When a user forces the output shaft of our gear motor, the output gear must slip on it. This part provides the force: 100 N along the shaft, pressing the gear up against a cone. It turns with the shaft and rubs on the gear.

Take z = 0 at the gear's rubbing face, which looks down and lies at the bottom of a round recess, 7.1 across and 0.7 deep. The gear is acetal and bears only outside a diameter of 6. Nothing may project below the recess.

The shaft's seat is 3.4 across with two flats 3.0 apart. A 4 mm shoulder, 0.3 high, is formed on it under your part while the 100 N is applied, and the seat swells slightly.

Your part's share of the slip torque is up to 48 mN m. The faces are greased. 2,000,000 a year.

In 0.7 mm of height, 0.3 of it taken by the shoulder, a coil spring has no room. A coned disc does, so I blank one from 0.35 mm hard-rolled 301 strip and cone it by 0.1.

At 6.8 across it enters the 7.1 recess and bears on the gear's ring between diameters 6 and 6.8. That is 8 mm², so 100 N gives 12 MPa on the acetal. At a mean radius of 3.2 and friction of 0.15 it passes 48 mN m.

Squeezing the disc by about 0.08 gives the 100 N. So little travel can't be held by sizes alone, which is why forming the shoulder under load suits it.

The hole follows the shaft's seat, 3.5 across with flats 3.1 apart; the 0.1 is meant to take up the swelling. Its corners are rounded by 1 mm, because the stress peaks there. I estimate 1250 MPa, still to be tested.

That rounding leaves a seat with four sharp edges a gap of only 0.007 there, not 0.05, so the disc may not go on, and the swelling has no room. A smaller rounding in the hole would raise the stress. So I ask the shaft's designer to round the seat's edges too, by 0.95 along the whole length of the flats, which gives 0.05 all round. The model below draws only the disc, with its hole to suit that seat.

The model, in CadQuery:

```python
"""Clutch disc. A disc spring, coned from its hole and drawn free: the output gear presses it nearly flat.

z = 0 is under its hole, on the shaft's shoulder: 0.37 below the gear's rubbing face once the disc is squeezed.
"""

import cadquery as cq

GEAR_SEAT_D = 3.4
CLUTCH_D, CLUTCH_T, CLUTCH_DISH = 6.8, 0.35, 0.1
CLUTCH_FLATS, CLUTCH_KEY_R, CLUTCH_PLAY = 3, 1, 0.1  # staking swells the seat into this play; the seat's edges need a radius of 0.95


def clutch_hole(play):
    return (
        cq.Sketch()
        .circle((GEAR_SEAT_D + play) / 2)
        .rect(CLUTCH_D, CLUTCH_FLATS + play, mode="i")
        .vertices(">Y or <Y")
        .fillet(CLUTCH_KEY_R)
    )


CLUTCH_CONE_R = GEAR_SEAT_D / 2 + CLUTCH_PLAY

hole, rim = CLUTCH_CONE_R, CLUTCH_D / 2
disc = (
    cq.Workplane("XZ")
    .polyline([(0, 0), (hole, 0), (rim, CLUTCH_DISH), (rim, CLUTCH_DISH + CLUTCH_T), (hole, CLUTCH_T), (0, CLUTCH_T)])
    .close()
    .revolve(360, (0, 0, 0), (0, 1, 0))
    .cut(cq.Workplane("XY").placeSketch(clutch_hole(CLUTCH_PLAY)).extrude(CLUTCH_T))
)

result = disc
```
